When a child blocks a toy's legs, this part has to let the gear train slip at about 22 mN m, equally in both directions, and then grip again. It lies in a wheel's round pocket of 7.5 mm radius, 1.7 mm deep, whose wall has twelve V notches that reach 7.92 mm radius with flanks at 25 degrees to the tangent. Inside it turns a pinion's disc of 5.83 mm radius with two opposite slots, 2.1 mm wide and open outward from 4.65 mm radius. A lid closes the pocket. The space is greased, sees room temperature and damp summers, and may slip many times in an afternoon. Each toy has two such clutches: 200,000 a year.

A closed ring that goes oval can be spring, detent and coupling at once, with no separate spring to fit. Two round bumps on the outside sit in opposite notches. They reach 7.82 mm radius, so they lie slack at rest and must move in by 0.32 mm to pass the pocket wall.

The ring is 0.8 mm thick and 1.6 mm high, with a mean radius of 6.65 mm. Squeezing it by 0.64 mm across takes about 2.7 N and bends it to some 33 MPa, half of acetal's yield. With the 25-degree flanks and greased friction this gives roughly the 22 mN m wanted; the exact value needs a test.

Two keys, 2 mm wide, stand inward at right angles to the bumps. The ring bulges outward there when it is squeezed, and the keys simply slide in their slots. Acetal keeps its stiffness in damp air, so the slip torque does not wander with the season. The flat shape moulds with one parting.

The part in FreeCAD (millimetres):

```python
"""Clutch ring. Acetal, which keeps its stiffness in damp air. Its two bumps lie slack in the notches; greased, at about 22 mN m either way round, it goes oval and jumps them, and its keys slide in the pinion."""

import FreeCAD as App
import Part
from FreeCAD import Vector

PLAY = 0.1
CLUTCH_Z = (4.15, 5.85)
CLUTCH_R = 7.5
CLUTCH_BITE = 0.32
CLUTCH_RING = (6.25, 7.05)
CLUTCH_KEY = 5.65

origin = Vector(0, 0, 0)
axis = Vector(0, 0, 1)
base = Vector(0, 0, CLUTCH_Z[0])
height = CLUTCH_Z[1] - PLAY - CLUTCH_Z[0]

disc = Part.makeCylinder(CLUTCH_RING[1], height, base)
# The bore's seam lies under a key, the bumps' seams inside the ring
bore = Part.makeCylinder(CLUTCH_RING[0], height, base).rotated(origin, axis, 90)
bump = Part.makeCylinder(0.6, height, Vector(-(CLUTCH_R + CLUTCH_BITE - 0.6), 0, CLUTCH_Z[0]))
key = Part.makeBox(2, 1.6, height, Vector(-1, CLUTCH_KEY - 0.8, CLUTCH_Z[0]))

clutch = disc.cut(bore).multiFuse([
    bump,
    bump.rotated(origin, axis, 180),
    key,
    key.rotated(origin, axis, 180),
])

result = clutch.removeSplitter()
Part.show(result)
```
